Design the pinion that takes a small servo motor's torque, 12 mN m at most and at up to 33,000 rpm, to a hardened steel wheel of 50 teeth, module 0.3, pressure angle 20 degrees, profile shift -0.3, on a parallel axis 9.6 mm away. The motor shaft is 2 mm across with a flat 0.25 mm deep over its last 2.6 mm, ending at a shoulder; measured from that shoulder the wheel's teeth lie between 1.35 and 2.55 mm, and the pinion turns in a 5.7 mm bore with a roof at 2.9 mm. It runs in grease, must not load the motor's shaft when fitted, and 1,500 a year are needed.

Centres of 9.6 mm at module 0.3 need 64 teeth in all, so the pinion has 14. A shift of +0.3 avoids undercut and matches the wheel's -0.3. The tips come to 4.98 mm, which leaves 0.36 mm a side in the bore.

Tooth force is 12/2.1 = 5.7 N. Over a 1.2 mm face with a form factor of 0.3 that is about 53 N/mm², low enough for C360 brass, which turns, broaches and hobs easily.

The hole is broached to the shaft's flatted section at 2.02 mm. The flat carries the torque, and the 0.02 mm gap takes retaining compound, so nothing is pressed onto the motor. The pinion is 2.6 mm long, as long as the flat, and stops on the shoulder. Its tooth ends are broken by 0.1 mm.

The model, in build123d:

```python
"""Motor pinion."""

import math
from build123d import *

PRESSURE_ANGLE = 20
BACKLASH = {0.3: 0.02, 0.4: 0.015, 0.5: 0.012}  # of each gear, by its module
MOTOR_PINION = (0.3, 14, 0.3)
TOOTH_EDGE = 0.1
MOTOR_SHAFT_D, MOTOR_FLAT = 2, 0.25  # the flat is as long as the pinion, which stops on its shoulder
MOTOR_PINION_L, BOND_GAP = 2.6, 0.02  # the flat carries the torque, and retaining compound keeps the pinion on
MOTOR_PINION_BORE, MOTOR_PINION_PILOT = MOTOR_SHAFT_D + BOND_GAP, MOTOR_SHAFT_D - 2 * MOTOR_FLAT
UP = (Align.CENTER, Align.CENTER, Align.MIN)


def polar(radius, angle):
    return radius * math.cos(math.radians(angle)), radius * math.sin(math.radians(angle))


def tip_d(gear):
    module, teeth, shift = gear
    return module * (teeth + 2 + 2 * shift)


def root_d(gear):
    module, teeth, shift = gear
    return module * (teeth - 2.5 + 2 * shift)


def half_tooth(gear, radius):
    """Half the angle that an involute tooth takes at that radius."""
    module, teeth, shift = gear
    alpha = math.radians(PRESSURE_ANGLE)
    base = module * teeth / 2 * math.cos(alpha)
    local = math.acos(min(base / radius, 1))
    thickness = module * (math.pi / 2 + 2 * shift * math.tan(alpha)) - BACKLASH[module]
    return math.degrees(thickness / (module * teeth) + math.tan(alpha) - alpha - math.tan(local) + local)


def toothed(gear, inner=None, outer=None, thinner=0.0):
    """The outline of a spur gear with rounded roots, or cut off between two diameters; a tooth lies on +x."""
    module, teeth, _ = gear
    low, high = (inner or root_d(gear)) / 2, (outer or tip_d(gear)) / 2
    foot = low if inner else low + module / 4
    flank = [(r, half_tooth(gear, r) - math.degrees(thinner / 2 / r)) for r in (foot, (foot + high) / 2, high)]
    with BuildSketch() as outline:
        with BuildLine():
            for k in range(teeth):
                at, pitch = k * 360 / teeth, 360 / teeth
                rising = [polar(r, at - half) for r, half in flank]
                falling = [polar(r, at + half) for r, half in reversed(flank)]
                ThreePointArc(*rising)
                ThreePointArc(rising[-1], polar(high, at), falling[0])
                ThreePointArc(*falling)
                ThreePointArc(falling[-1], polar(low, at + pitch / 2), polar(foot, at + pitch - flank[0][1]))
        make_face()
    return outline.sketch


def turned(profile):
    """The half section of a round piece, from (diameter, height) corners."""
    with BuildSketch(Plane.XZ) as section:
        Polygon(*[(d / 2, z) for d, z in profile], align=None)
    return section.sketch


def blank(d, length, bore=0.0):
    """Profile of a plain gear blank with broken tooth ends."""
    return [(bore, 0), (d - 2 * TOOTH_EDGE, 0), (d, TOOTH_EDGE), (d, length - TOOTH_EDGE), (d - 2 * TOOTH_EDGE, length), (bore, length)]


MOTOR_PINION_PROFILE = [*blank(tip_d(MOTOR_PINION), MOTOR_PINION_L, MOTOR_PINION_BORE), (MOTOR_PINION_PILOT, MOTOR_PINION_L - MOTOR_FLAT), (MOTOR_PINION_PILOT, MOTOR_FLAT)]


def tooth_gaps(gear):
    """What the hob takes from a blank."""
    outer = tip_d(gear) + TOOTH_EDGE / 2
    teeth = toothed(gear, outer=outer)
    with BuildSketch() as gaps:
        Circle(outer)
        add(teeth, mode=Mode.SUBTRACT)
    return gaps.sketch


def flatted(d):
    """The section of the motor's shaft, or of the hole that fits it; the flat lies toward +x."""
    with BuildSketch() as outline:
        Circle(d / 2)
        with Locations((d / 2, 0)):
            Rectangle(2 * MOTOR_FLAT, d, mode=Mode.SUBTRACT)
    return outline.sketch


profile = MOTOR_PINION_PROFILE
gear = MOTOR_PINION
face = MOTOR_PINION_L
broached = flatted(MOTOR_PINION_BORE)
cup = None

section, gaps = turned(profile), tooth_gaps(gear)
with BuildPart() as part:
    revolve(section, Axis.Z)
    extrude(gaps, amount=face, dir=(0, 0, 1), mode=Mode.SUBTRACT)
    if cup:
        Cylinder(cup[0] / 2, cup[1], align=UP, mode=Mode.SUBTRACT)
    if broached:
        extrude(broached, amount=max(z for _, z in profile), dir=(0, 0, 1), mode=Mode.SUBTRACT)

result = part.part
```
